Give the thumb something to press at the wing root of a drone. A flat metal bar, 1.5 mm thick and 4 mm high, sticks out forward of the leading edge; its end is 8.7 mm ahead of it. Pushing it 3.5 mm aft against a 5 N spring frees the wing.

Measure sideways from the bar's middle plane. The body's flange slopes on the inboard side: it comes to 2.4 mm at 3 mm below the bar's middle, and to 1.9 mm at 5 mm below; outboard there is 10 mm free. At full travel your piece must still be 1.5 mm clear of the leading edge, so at rest its back stays at least 5 mm ahead. Don't stand more than 12 mm ahead of the edge.

Hands may be cold or gloved. It must stay on the bar for good. 1,200 a year.

A bare 1.5 mm edge would hurt at 5 N, so I spread the push over a face 10 × 10 mm, with corners of 2 mm and a rounded front edge. PC-ABS, injection moulded, is tough enough and bonds well.

The flange leaves little room inboard, so the bar enters off centre, 2.95 mm from the button's middle. The button then reaches 2.05 mm inboard and 7.95 mm outboard. Its rounded lower corner clears the flange by about 0.3 mm.

It is 4.8 mm thick. Its back sits 5.5 mm ahead of the leading edge, which leaves 2 mm at full travel. The bar's tip goes 3.2 mm into a close slot with 0.07 mm a side for glue, and the thumb presses it home rather than off. Beside the slot I core the back out 3 mm deep, which leaves 1.8 mm behind the face there and less plastic to shrink.

The model, in FreeCAD:

```python
"""Catch button. The thumb's face on the tip of a wing's catch; z runs forward from its back, and x outboard from its middle, so the bar's middle plane is at x = -2.95"""

import math

import FreeCAD as App
import Part
from FreeCAD import Vector

WALL = 1.8
BAR_Y = 101
BAR_T = 1.5
BAR_TIP = -8.7
THUMB, THUMB_AT = (10, 4.8), (-5.5, 103.2)  # face and thickness; its back, measured aft from the leading edge, and its middle, measured outboard from the aircraft's centre plane like BAR_Y, the bar's outboard face


def oblong(u0, u1, v0, v1, z, r=0):
    """A rectangular wire at height z, with corner radius r."""
    if not r:
        return Part.makePolygon([Vector(u0, v0, z), Vector(u1, v0, z), Vector(u1, v1, z), Vector(u0, v1, z), Vector(u0, v0, z)])
    centres = [(u1 - r, v1 - r), (u0 + r, v1 - r), (u0 + r, v0 + r), (u1 - r, v0 + r)]
    arcs = [Part.makeCircle(r, Vector(u, v, z), Vector(0, 0, 1), 90 * i, 90 * (i + 1)) for i, (u, v) in enumerate(centres)]
    edges = []
    for i, arc in enumerate(arcs):
        edges += [Part.makeLine(arcs[i - 1].Vertexes[-1].Point, arc.Vertexes[0].Point), arc]
    return Part.Wire(edges)


def prism(u0, u1, v0, v1, height, draft, r=0):
    """An oblong drawn up from z = 0. With draft it narrows toward the top."""
    d = height * math.tan(math.radians(draft))
    bottom = oblong(u0, u1, v0, v1, 0, r)
    top = oblong(u0 + d, u1 - d, v0 + d, v1 - d, height, r - d if r else 0)
    return Part.makeLoft([bottom, top], True, True)


(wide, thick), x = THUMB, BAR_Y - BAR_T / 2 - THUMB_AT[1]
button = prism(-wide / 2, wide / 2, -wide / 2, wide / 2, thick, 1, 2)
button = button.makeFillet(0.8, [e for e in button.Edges if e.CenterOfMass.z > thick - 0.01])
button = button.cut(prism(x - BAR_T / 2 - 0.07, x + BAR_T / 2 + 0.07, -2.07, 2.07, THUMB_AT[0] - BAR_TIP, 0.6))
button = button.cut(prism(x + 2.4, wide / 2 - 1.7, 1.7 - wide / 2, wide / 2 - 1.7, thick - WALL, 1))

result = button
Part.show(result)
```
